Third reduction of a servo's gear train, 31:11, passing 0.34 N m at stall and reversing constantly in grease. 5,000 are needed a year.

All sizes are in mm from the wheel's underside, on its axis. It is driven by a hardened pinion at x -8.4 with 11 teeth, module 0.4, 20°, shift +0.35; full teeth run from z -0.35 to 2.0. It is pressed onto a second hardened pinion, which carries the torque on: 13 teeth, module 0.4, shift +0.3, their tips turned down to 5.5 across from a shoulder at z 0 up to z 2.15.

Keep clear of the output's collar, radius 3.4 at x 10.2, of gear faces that reach up to z -0.35 and of a fixed bush at z 2.3.

Two needs pull against each other: hard flanks, and a hole that survives a press fit. The tooth force is 0.34 / 0.0062 = 55 N on a face 2 mm wide, which I estimate at about 1,285 MPa of contact stress. Soft steel would not last, yet a hard case would crack in the corners of a toothed hole.

So the wheel is 42CrMo4, broached, hobbed on its hole, then hardened through and tempered to 40 HRC. The hole follows the pinion's teeth. It is tight only on their turned tips, 5.48 mm on 5.5 mm, while the flanks are size on size and carry the torque.

It has 31 teeth with a shift of -0.35, which keeps the 8.4 mm centres. At 12.92 mm across it clears the output's collar by 0.34 mm. Its flank stress is the closest to its limit in the train.

CAD program (CadQuery, mm):

```python
"""Top wheel."""

import math
import cadquery as cq

STAGE_3 = (0.4, 11, 31, 0.35, 0.01)
STAGE_4 = (0.4, 13, 38, 0.3, 0.01)
PRESSURE_ANGLE = 20
TOP_WHEEL_T = 2
TOP_STUB_D = 5.5
STUB_GRIP = 0.02  # a wheel's press on its pinion's teeth, which carry the torque


def pinion_of(stage):
    module, teeth, _, shift, backlash = stage
    return module, teeth, shift, backlash


def wheel_of(stage):
    module, _, teeth, shift, backlash = stage
    return module, teeth, -shift, backlash


def tip_radius(gear):
    module, teeth, shift, _ = gear
    return module * (teeth / 2 + 1 + shift)


def root_radius(gear):
    return tip_radius(gear) - 2.25 * gear[0]


def polar(radius, angle):
    return radius * math.cos(angle), radius * math.sin(angle)


def half_tooth(gear, radius):
    """Half the angle that an involute tooth spans at a radius."""
    module, teeth, shift, backlash = gear
    pressure, pitch_r = math.radians(PRESSURE_ANGLE), module * teeth / 2
    rolled = math.acos(min(1, pitch_r * math.cos(pressure) / radius))
    thickness = module * (math.pi / 2 + 2 * shift * math.tan(pressure)) - backlash
    return thickness / (2 * pitch_r) + math.tan(pressure) - pressure - math.tan(rolled) + rolled


def gear_outline(gear):
    """Involute teeth with rounded roots, the first on +x."""
    module, teeth, _, _ = gear
    tip, root = tip_radius(gear), root_radius(gear)
    foot = max(root + 0.4 * module, module * teeth / 2 * math.cos(math.radians(PRESSURE_ANGLE)))
    middle = 0.6 * foot + 0.4 * tip
    step, wide, narrow = 2 * math.pi / teeth, half_tooth(gear, foot), half_tooth(gear, tip)
    half = half_tooth(gear, middle)
    outline = cq.Workplane("XY").moveTo(*polar(foot, -wide))
    for k in range(teeth):
        a = k * step
        outline = (
            outline
            .threePointArc(polar(middle, a - half), polar(tip, a - narrow))
            .threePointArc(polar(tip, a), polar(tip, a + narrow))
            .threePointArc(polar(middle, a + half), polar(foot, a + wide))
            .threePointArc(polar(root, a + step / 2), polar(foot, a + step - wide))
        )
    return outline.close()


def top_wheel_hole(depth):
    """Tempered tough, the top wheel grips only the turned tips of its pinion's stub teeth; flanks and roots are size on size."""
    stub = cq.Workplane("XY").circle((TOP_STUB_D - STUB_GRIP) / 2).extrude(depth)
    return gear_outline(pinion_of(STAGE_4)).extrude(depth).intersect(stub)


gear = wheel_of(STAGE_3)
thickness = TOP_WHEEL_T
hole = top_wheel_hole(thickness)

result = gear_outline(gear).extrude(thickness).cut(hole)
```
